- Outer shell of a hinged, sound-insulated door, opened outward by hand.
- Datum: hinge-side edge of the doorway, outer wall face, floor. The doorway is 915 mm wide, from 60 to 2,195 up.
- Continuous hinge: fills 8 mm at the edge. Five 4.8 mm rivets, 490 apart about mid-height, 17 behind the face.
- Seal: meets the door's back 50 behind the face, all round.
- Handle: 16 mm spindle at 815 across, 990 up; M5 screws 40 and 100 below it.
- Latch tongue: 8 thick, 30 wide, reaching 130 from the spindle, 17.7 to 25.7 behind the face. It swings down 90° to open.
- Inner liner pan: 4.8 mm rivets through both side edges, 38 behind the face, 900 below, 150 above and 900 above mid-height.
- A stay's rib is welded across inside, near the top.
- Gusts of 240 Pa, rain.
- 120 a year.

The shell has to stay flat on its seal and still be light to swing. It is one 2.5 mm sheet of 5052-H32, laser-cut, folded into a shallow tray and painted. At about 15 kg it weighs a third of a steel one.

- Size: 893 × 2,120 mm. This leaves the hinge its 8 mm, 14 mm at the latch and 7.5 mm above and below.
- All four edges fold back 50 mm, which brings the rim to the seal. They also stiffen the edges: as a flat strip 893 mm wide, the top would bow about 22 mm off its seal in a 240 Pa gust.
- The side folds take the hinge's and liner's rivets, so none shows on the face, and give the stay's rib two edges to be welded to.
- A slot of 15.5 × 145 mm in the latch edge lets the tongue through. It runs 125 mm below the spindle, because the tongue is still crossing the edge about 100 mm down.
- The spindle's hole is 18 mm, 2 mm over the spindle.
- The corners are notched for folding, and stay open by almost 6 mm between the folds. At the top, driven rain would run in onto the insulation, so those two are filled with polyurethane sealant over their full 50 mm depth after painting. It is gunned from behind against tape on the outside, before the insulation and liner go in, and struck off flush with the rim for the seal. The bottom two stay open as drains.

The part in build123d (millimetres):

```python
"""Door leaf, about the middle of its outer face: x toward the hinge, y into the room, z up.

That point lies 454.5 from the doorway's hinge-side edge and 1,127.5 above the floor.
"""

from math import dist
from build123d import *

CLEAR = {4: 4.5, 5: 5.5, 6: 6.6, 8: 9, 10: 11, 12: 13.5, 16: 17.5, 20: 22}
RIVET_HOLE = 5  # blind rivets 4.8
RELIEF = 1.5  # corner notches reach this far past a bend
SKIN = 2.5
DOOR_W, DOOR_H, SILL_H = 915, 2135, 60
LEAF_W, LEAF_H, LEAF_T = 893, 2120, 50
HINGE_GAP = 8
LEAF_X = DOOR_W / 2 - HINGE_GAP - LEAF_W / 2
DOOR_Z = SILL_H + DOOR_H / 2
HINGE_RIVET_Y = 17
HINGE_RIVET_Z = (-980, -490, 0, 490, 980)
EDGE_RIVET_Y, EDGE_RIVET_Z = 38, (-900, 150, 900)
HANDLE_X, HANDLE_Z = 100 - DOOR_W / 2, 990
HANDLE_ON_LEAF = (HANDLE_X - LEAF_X, HANDLE_Z - DOOR_Z)
ROSE_SCREW_Z = (-40, -100)
LATCH_SLOT = (12.5, 28, -125, 20)  # across and along the door's edge, from the spindle
CUT = Mode.SUBTRACT
WAY = {"X": (1, 0, 0), "Y": (0, 1, 0), "Z": (0, 0, 1)}


def across(axis, at):
    return {"X": Plane.YZ.offset(at), "Y": Plane.XZ.offset(-at), "Z": Plane.XY.offset(at)}[axis]


def grid(us, vs):
    return [(u, v) for u in us for v in vs]


def oblong(u0, u1, v0, v1, r=0):
    return [(u0, v0, r), (u1, v0, r), (u1, v1, r), (u0, v1, r)]


def face_of(outline):
    """A face from corners (u, v) or (u, v, radius)."""
    points = [p[:2] for p in outline]
    clockwise = sum(a[0] * b[1] - b[0] * a[1] for a, b in zip(points, points[1:] + points[:1])) < 0
    with BuildSketch() as sketch:
        Polygon(*(points[::-1] if clockwise else points), align=None)
        for r in {p[2] for p in outline if len(p) > 2 and p[2]}:
            fillet([v for v in sketch.vertices() if any(p[2:] == (r,) and dist(p[:2], (v.X, v.Y)) < 1e-4 for p in outline)], r)
    return sketch.face()


def prisms(axis, outlines, start, end, mode=Mode.ADD):
    faces = [face_of(outline) for outline in outlines]
    with BuildSketch(across(axis, min(start, end))) as sketch:
        add(faces)
    extrude(sketch.sketch, abs(end - start), dir=WAY[axis], mode=mode)


def prism(axis, outline, start, end, mode=Mode.ADD):
    prisms(axis, [outline], start, end, mode)


def rounds(axis, d, start, end, at=((0, 0),), bore=0, mode=Mode.ADD):
    with BuildSketch(across(axis, min(start, end))) as sketch:
        with Locations(*at):
            Circle(d / 2)
            if bore:
                Circle(bore / 2, mode=CUT)
    extrude(sketch.sketch, abs(end - start), dir=WAY[axis], mode=mode)


def holes(axis, d, start, end, at=((0, 0),)):
    if at:
        rounds(axis, d, start, end, at, mode=CUT)


def folded(axis, path, t, start, end, r=None):
    """Sheet of thickness t to the left of a path, with bends of inside radius r (one thickness if left out)."""
    r = r or t
    lefts = [((a[1] - b[1]) / dist(a, b), (b[0] - a[0]) / dist(a, b)) for a, b in zip(path, path[1:])]
    near, far = [], []
    for (u, v), m, n in zip(path, lefts[:1] + lefts, lefts + lefts[-1:]):
        reach, hand = t / (1 + m[0] * n[0] + m[1] * n[1]), m[0] * n[1] - m[1] * n[0]
        radii = (0, 0) if m == n else (r + t, r) if hand > 0 else (r, r + t)
        near.append((u, v, radii[0]))
        far.append((u + (m[0] + n[0]) * reach, v + (m[1] + n[1]) * reach, radii[1]))
    prism(axis, near + far[::-1], start, end)


def tray(w, h, depth, t, r=None):
    """A pan with its face on y = 0 and four flanges toward +y, notched at the corners."""
    notch = t + (r or t) + RELIEF
    folded("Z", [(-w / 2, depth), (-w / 2, 0), (w / 2, 0), (w / 2, depth)], t, notch - h / 2, h / 2 - notch, r)
    folded("X", [(depth, h / 2), (0, h / 2), (0, -h / 2), (depth, -h / 2)], t, notch - w / 2, w / 2 - notch, r)


(x, z), (y0, y1, z0, z1), half = HANDLE_ON_LEAF, LATCH_SLOT, LEAF_W / 2
with BuildPart() as leaf:
    tray(LEAF_W, LEAF_H, LEAF_T, SKIN)  # sealant fills the top two corner notches after painting; the bottom two are drains
    holes("Y", 18, 0, SKIN, [(x, z)])
    holes("Y", CLEAR[5], 0, SKIN, [(x, z + v) for v in ROSE_SCREW_Z])
    prism("X", oblong(y0, y1, z + z0, z + z1, 2), -half, SKIN - half, CUT)
    holes("X", RIVET_HOLE, half - SKIN, half, grid([HINGE_RIVET_Y], HINGE_RIVET_Z))
    holes("X", RIVET_HOLE, -half, half, grid([EDGE_RIVET_Y], EDGE_RIVET_Z))

result = leaf.part
```
